- Core of a soft roller that presses tape evenly onto the seal of a microplate.
- It runs between two parallel faces 97 mm apart. Each has a seat 13 mm across and 5 deep for a bought 686 bearing: 6 x 13 x 5 mm, inner ring 8.2 across outside. The bearings slide in their seats.
- Silicone sleeve: 25 mm outside, 15 bore, 92 long, centred between the faces. It must not creep on the core.
- The microplate pushes up with at most 60 N, spread along the sleeve. The sleeve is squashed by only 0.6 mm, so the core has to stay straight to a few hundredths.
- The running tape turns the roller.
- Adhesive remover and ethanol are used on it, at 0 to 40 °C.
- 150 a year.

Bright stainless bar of 16 mm already has the body's size and finish, so only the ends are turned. Grade 303 cuts freely and withstands the cleaning agents; the core is passivated.

The sleeve's 15 mm bore is stretched by 1 mm over the bar, and that grip keeps it from creeping. The body is 93.8 long, a little more than the sleeve, and ends 1.6 mm from each face.

Even with all 60 N at the middle, the core bends by only 60 x 102³ / (48 x 193000 x 3217) = 0.002 mm.

The journals are 5 long, as wide as the bearings, and 6.005 across for a light press fit. Between journal and body is a step of 8 mm. It touches only the inner ring, while the 16 mm body would rub on the outer one. The steps are 96.8 apart, which leaves 0.2 mm of end play between the faces.

Chamfers of 0.5 lead sleeve and bearings on.

The model, in OpenSCAD:

```openscad
// Roller core.

$fn = 96;

SIDE_X = 126;
CHEEK_X = 29;
ROLLER_CORE_D = 16;
BEARING_686 = [6, 8.2, 13, 5];
JOURNAL = 0.005;
CHAMFER = 0.5;

half = (SIDE_X - CHEEK_X) / 2 - 0.1;

module rod(d, low, high, c = 0) {
    hull() {
        translate([0, 0, low])
            cylinder(d = d - 2 * c, h = high - low);
        translate([0, 0, low + c])
            cylinder(d = d, h = high - low - 2 * c);
    }
}

union() {
    rod(BEARING_686[0] + JOURNAL, -half - 5, half + 5, CHAMFER);
    rod(8, -half, half);
    rod(ROLLER_CORE_D, 1.5 - half, half - 1.5, CHAMFER);
}
```
